When power fails, a pin rises beside a robot's motor shaft and must catch a wheel on that shaft. Please design the wheel.

Datum: shaft axis, and the wheel's underside as z = 0.
- Shaft seat Ø19.9, up to 2,020 rpm. The joint turns 101 times slower and may move 1° at most between the pin's rise and the catch.
- The wheel is clamped between friction linings, Ø20.4 to 27 below and Ø24 to 32 above, and slips at 3.4 to 4.5 N m.
- Pin axis 54 mm out. Its collar is Ø13, with its top at -0.7 released and +1.8 risen. Above the collar is a Ø5 neck. The pin needs 3.6 ms to rise 1 mm.
- Fixed parts stand from radius 50.7 outward. Further in, a fixed lip between radii 16.5 and 21.5 reaches up to z = -0.5, and a fixed shelf reaches over the wheel at z = 3.5, as far in as radius 31.7.

Count on a blow of about 800 N at the rim. Two per robot, 4,000 a year.

One degree at the joint is 101° at the shaft. Three arms, 120° apart, are too few; four give 0.89°. At full speed the joint moves up to 0.43° more while the pin rises: 120°/s × 3.6 ms. More arms cost the pin time. At 2,020 rpm four leave it about 6.3 ms between arms, while eight would leave 2.6 ms, less than it needs.

I laser cut the star from hardened spring steel strip, 1.5 mm thick, so the risen collar at 1.8 covers its full edge. The arms reach radius 49.7. That overlaps the collar by 2.2 mm, passes the neck by 1.8 mm and clears the fixed parts around it by 1 mm. The lip below is 0.5 mm away, the shelf above 2 mm. The Ø32 hub covers both linings, and its Ø20.1 bore turns freely on the seat.

The arms taper from 10 mm to 2.2 mm, to be light and springy, with 3.5 mm fillets at the hub. The weakest section lies about 39 mm out, 4.7 mm wide: 800 × 10 / (1.5 × 4.7² / 6) = 1,450 MPa. That is close to the strip's yield, so impact tests must confirm it.

The part in CadQuery (millimetres):

```python
"""Large brake star."""

import math
import cadquery as cq

POST_R = 54  # circle of the board's posts and the brake pin
CLUTCH_R = 9.95
STAR = 1.5
STAR_ARMS = (4, 10)  # count, width at the hub
STAR_HUB_R, STAR_TIP, STAR_FILLET, STAR_GAP = 16, 2.2, 3.5, 4.3

(count, root), tip = STAR_ARMS, POST_R - STAR_GAP
half = [(tip, STAR_TIP / 2), (0, (root * tip - STAR_TIP * STAR_HUB_R) / (tip - STAR_HUB_R) / 2)]
arm = (
    cq.Workplane("XY")
    .polyline([(x, -y) for x, y in half[::-1]] + half)
    .close()
    .extrude(STAR)
    .edges("|Z and >X")
    .fillet(0.9)
)

star = cq.Workplane("XY").circle(STAR_HUB_R).extrude(STAR)
for i in range(count):
    star = star.union(arm.rotate((0, 0, 0), (0, 0, 1), i * 360 / count))
star = (
    star.edges("|Z")
    .filter(lambda e: math.hypot(e.Center().x, e.Center().y) < STAR_HUB_R + 0.01)
    .fillet(STAR_FILLET)
)
star = star.cut(cq.Workplane("XY").circle(CLUTCH_R + 0.1).extrude(STAR))

result = star
```
